A motor plate on a carriage pivots so that a spring can hold its pinion in a rack. The spring needs something firm to push against, and its load must be adjustable.

Datum: the pinion's axis and the top of the aluminium shelf under the plate; x runs along the rack, y away from it. The spring lies along y at x = 79 mm, 9 mm above the shelf. It is 14 mm outside and 9 mm inside, 40 mm long when free, and starts at y = −2 mm. At its working length of 32 mm it pushes with 300 N.

The moving plate's edge swings out to y = 39 mm for x below 67 mm. A hood stands at y = 54 mm and x = 90 mm. The shelf has a window that reaches to x = 48.5 and y = 40 mm, and is 12 mm thick. 40 a year.

Only a strip 15 mm deep is free between the swinging plate and the hood. A block of S235 flat bar, 50 × 12 × 20 mm, stands in it from y = 41 to 53 mm.

An M8 thread goes through the block on the spring's line. A long M8 set screw in it enters the 9 mm spring and carries a nut as the spring's seat, so turning the nut sets the load. The 12 mm depth gives one and a half diameters of thread, which is why steel is chosen over aluminium for a thread that gets adjusted.

Two 5.5 mm holes take M5 screws down into the shelf at x = 44 and 66 mm, behind the window. The spring acts 24 mm to one side of their middle and twists the block with 7 N m. Over their 22 mm spacing that is about 330 N per screw. Each also takes half of the 300 N push, so the one nearer the spring bears about 480 N. A tightened M5 screw clamps with some 5 kN, which at a friction of 0.15 holds 750 N. Sawing, drilling and tapping finish it.

The part in build123d (millimetres):

```python
"""Spring abutment."""

from build123d import *

def grid(us, vs):
    return [(u, v) for u in us for v in vs]


def mid(span):
    return (span[0] + span[1]) / 2


def size(span):
    return span[1] - span[0]


CLEAR = {3: 3.4, 4: 4.5, 5: 5.5, 6: 6.6, 8: 9, 10: 11, 12: 13.5, 16: 17.5}
CENTRE = [(0, 0)]
SWING_SPRING_AT = (79, -2, 9)
ABUTMENT_X, ABUTMENT_Y, ABUTMENT_H, ABUTMENT_SCREWS = (38, 88), (41, 53), 20, grid((44, 66), [47])
WAY = {"x": Vector(1, 0, 0), "y": Vector(0, 1, 0), "z": Vector(0, 0, 1)}
CUT = Mode.SUBTRACT


def across(axis, level):
    return {"x": Plane.YZ.offset(level), "y": Plane.XZ.offset(-level), "z": Plane.XY.offset(level)}[axis]


def block(xs, ys, zs, mode=Mode.ADD):
    with Locations((mid(xs), mid(ys), mid(zs))):
        Box(abs(size(xs)), abs(size(ys)), abs(size(zs)), mode=mode)


def rounds(axis, span, diameter, points=CENTRE, mode=Mode.ADD):
    with BuildSketch(across(axis, span[0])) as sketch:
        with Locations(*points):
            Circle(diameter / 2)
    extrude(sketch.sketch, size(span), dir=WAY[axis], mode=mode)


def holes(axis, span, diameter, points=CENTRE):
    rounds(axis, span, diameter, points, CUT)


with BuildPart() as part:
    block(ABUTMENT_X, ABUTMENT_Y, (0, ABUTMENT_H))
    holes("z", (0, ABUTMENT_H), CLEAR[5], ABUTMENT_SCREWS)
    holes("y", ABUTMENT_Y, 8, [SWING_SPRING_AT[::2]])

result = part.part
```
